- Turns the drive from an upright shaft to the wheel axle of a small robot, 1 to 1. 50,000 a year.
- Datum: the upright shaft's axis, and the height of the axle. The axle runs across, 2.5 mm behind that axis.
- Pinion on the shaft: acetal, 18 teeth, module 0.8, no shift, tip radius 8.0; its teeth lie 6.4 to 10 mm above the axle.
- Axle: steel, knurled seat of 3.5 mm; the shoulder of a 4.5 mm collar stands 5.2 mm from the datum.
- A housing wall, 10.6 mm from the datum, takes the thrust that pushes the gears apart. Leave it 0.1 to 0.2 mm of play.
- The housing leaves a radius of 9.8 mm round the axle.
- 140 rpm, 115 mN m at stall. Greased; some fine dust.

A face gear suits this corner: the pinion stays a plain spur gear and needs no exact height. Nylon is chosen to run against the acetal pinion, and moulding makes the odd tooth shape at no extra cost.

The 18 teeth stand 1.6 mm high between radii 7.8 and 8.9. Because the axle is offset by 2.5 mm, they are skewed; straight radial teeth would meet the pinion at an angle. At stall they carry 115 / 8.35 = 14 N.

The disc is 18.2 mm across and 1.6 mm thick, its tooth roots 8.4 mm from the shaft's axis, 0.4 mm clear of the pinion's tips. A 7 mm hub runs 3.2 mm inward to the collar and passes beneath the pinion. On the other side a short hub ends 0.15 mm from the wall, so the wall sets the depth of mesh. The bore is 3.44 mm, pressed on the knurl.

CAD program (CadQuery, mm):

```python
"""Crown wheel, about the axle's axis. Its teeth stand on z = 0, 8.4 mm from the upright shaft's axis, and point toward the shaft; x is up, y to the rear."""

from math import cos, radians, sin, tan
import cadquery as cq

DRAFT = 1
GRIP = 0.06  # moulded bores pressed on knurled steel; the knurl adds to it
AXLE_TEETH = 18
AXLE_ROOT = 8.4
CROWN_WHEEL_T = 1.6
CROWN_WHEEL_HUB = 3.2
CROWN_WHEEL_PLAY = 0.15  # gap between its short hub and the housing wall, which takes the thrust and so sets the depth of the mesh
AXLE_TOOTH = [(0, 7.8, (-26.2, -11.5), 8.9, (-24.7, -7.7)), (1.6, 7.9, (-21.5, -16.3), 8.75, (-18.3, -16))]  # skewed for the offset pinion
BOX_W = 25
BOX_WALL = 1.9
SHAFT_D = 3.5


def polar(r, angle, z):
    return cq.Vector(r * cos(radians(angle)), r * sin(radians(angle)), z)


def crown_teeth(rows, teeth, z_root, way):
    """A ring of face teeth that stand up (1) or hang down (-1) from z_root."""
    sections = []
    for high, inner, (a0, a1), outer, (b0, b1) in rows:
        z = z_root + way * high
        corners = [polar(inner, a0, z), polar(outer, b0, z), polar(outer, b1, z), polar(inner, a1, z)]
        sections.append(cq.Wire.makePolygon(corners, close=True))
    tooth = cq.Solid.makeLoft(sections, True)
    return cq.Workplane("XY").polarArray(0, 0, 360, teeth).eachpoint(lambda loc: tooth.moved(loc), True)


back = AXLE_ROOT - (BOX_W / 2 - BOX_WALL - CROWN_WHEEL_PLAY)
rim_r = AXLE_TOOTH[0][3] + 0.2
hub_r = 7 / 2
bore_r = (SHAFT_D - GRIP) / 2
lead_in = 0.3
slope = tan(radians(DRAFT))

# disc, drafted hubs and bore with its lead-in
wheel = (
    cq.Workplane("XZ")
    .polyline(
        [
            (bore_r, back),
            (hub_r - (-CROWN_WHEEL_T - back) * slope, back),
            (hub_r, -CROWN_WHEEL_T),
            (rim_r, -CROWN_WHEEL_T),
            (rim_r, 0),
            (hub_r, 0),
            (hub_r - CROWN_WHEEL_HUB * slope, CROWN_WHEEL_HUB),
            (bore_r + lead_in, CROWN_WHEEL_HUB),
            (bore_r, CROWN_WHEEL_HUB - lead_in),
        ]
    )
    .close()
    .revolve(360, (0, 0, 0), (0, 1, 0))
)

result = wheel.union(crown_teeth(AXLE_TOOTH, AXLE_TEETH, 0, 1))
```
